An obstacle scanner hangs under a small sheet hood on a facade robot and looks up, down and at the wall. This part joins the scanner to the hood.

Datum: the underside of the hood's top, midway between its two screws.

- Two M5 screws come down through the hood at x −20 and +20 mm and reach 4.5 mm below it. There is no room for a spanner inside.
- The scanner weighs 200 g. Its mounting face is upright at x −43 mm and looks toward +x.
- It has two M5 threads, one above the other, 40 mm apart and centred 94.5 mm below the datum.
- The hood's end wall starts at x −55 mm.
- A 50 N knock on the scanner must not bend the part.
- Rain and paint mist.
- 30 a year.

One right-angle bend reaches both faces, so I cut a 44 mm wide strip of 4 mm 304 by laser and fold it once. Stainless needs no coating, which would clog the threads.

The upper leg lies flat under the hood and has two tapped M5 holes. The screws can then be driven from above with nothing held inside. Four millimetres gives them five turns of thread.

The other leg drops 124.5 mm, which is 10 mm past the lower scanner screw. Its outer face is the scanner's seat at x −43 mm, 12 mm inside the hood's end wall. Two 5.5 mm holes there let the screws pass into the scanner's own threads.

A 50 N knock 94.5 mm down gives 4.7 N·m at the bend. With a modulus of 44 × 4² / 6 = 117 mm³ that is 40 MPa, well below the yield of 304.

The part in build123d (millimetres):

```python
"""Scanner bracket. Origin under the hood's top, between its screws."""

from build123d import *

HOOD_T = 1.5
SCANNER_X = 745
SCANNER_Z = 686
SCANNER_SCREW = 20
SCANNER_FACE, SCANNER_AXIS_Z = 702, 590  # the scanner lies on its side under the hood's rim, and sweeps an upright plane across the wall above and below
BRACKET_T = 4
PX = (1, 0, 0)
PY = (0, 1, 0)
UP = (0, 0, 1)
DOWN = (0, 0, -1)
CLEAR = {3: 3.4, 4: 4.5, 5: 5.5, 6: 6.6, 8: 9, 10: 11, 12: 13, 16: 17.5}
BEND = 1.5  # inside radius of a bend, in thicknesses
ON_END = (Align.CENTER, Align.CENTER, Align.MIN)
CUT = Mode.SUBTRACT


def at(x=0, y=0, z=0, up=UP, along=None):
    """A place, with the piece's z axis along up."""
    return Location(Plane((x, y, z), x_dir=along or (PY if abs(up[0]) == 1 else PX), z_dir=up))


def rods(d, length, along, *starts, mode=Mode.ADD):
    with Locations(*(at(*p, along) for p in starts)):
        Cylinder(d / 2, length, align=ON_END, mode=mode)


def holes(d, depth, along, *starts):
    rods(d, depth, along, *starts, mode=CUT)


def folded(t, *corners):
    """Section of bent sheet: one face runs through the corners, and the metal lies to its left."""
    path = [Vector(*c) for c in corners]
    ways = [(b - a).normalized() for a, b in zip(path, path[1:])]
    lefts = [Vector(-w.Y, w.X) for w in ways]
    shifts = [lefts[0], *((m + n) / (1 + m.dot(n)) for m, n in zip(lefts, lefts[1:])), lefts[-1]]
    other = [p + s * t for p, s in zip(path, shifts)]
    with BuildSketch() as section:
        Polygon(*path, *other[::-1], align=None)
        for k, (u, v) in enumerate(zip(ways, ways[1:]), 1):
            inner, outer = (other[k], path[k]) if u.cross(v).Z > 0 else (path[k], other[k])
            fillet(section.vertices().sort_by_distance(inner)[0], BEND * t)
            fillet(section.vertices().sort_by_distance(outer)[0], (BEND + 1) * t)
    return section.sketch


t, x, z = BRACKET_T, SCANNER_FACE - SCANNER_X, SCANNER_AXIS_Z - SCANNER_Z + HOOD_T
with BuildPart() as bracket:
    extrude(Plane.XZ * folded(t, (SCANNER_SCREW + 12, 0), (x, 0), (x, z - SCANNER_SCREW - 10)), 22, both=True)
    holes(5, t, DOWN, *((s * SCANNER_SCREW, 0, 0) for s in (-1, 1)))
    holes(CLEAR[5], t, PX, *((x, 0, z + s * SCANNER_SCREW) for s in (-1, 1)))

result = bracket.part
```
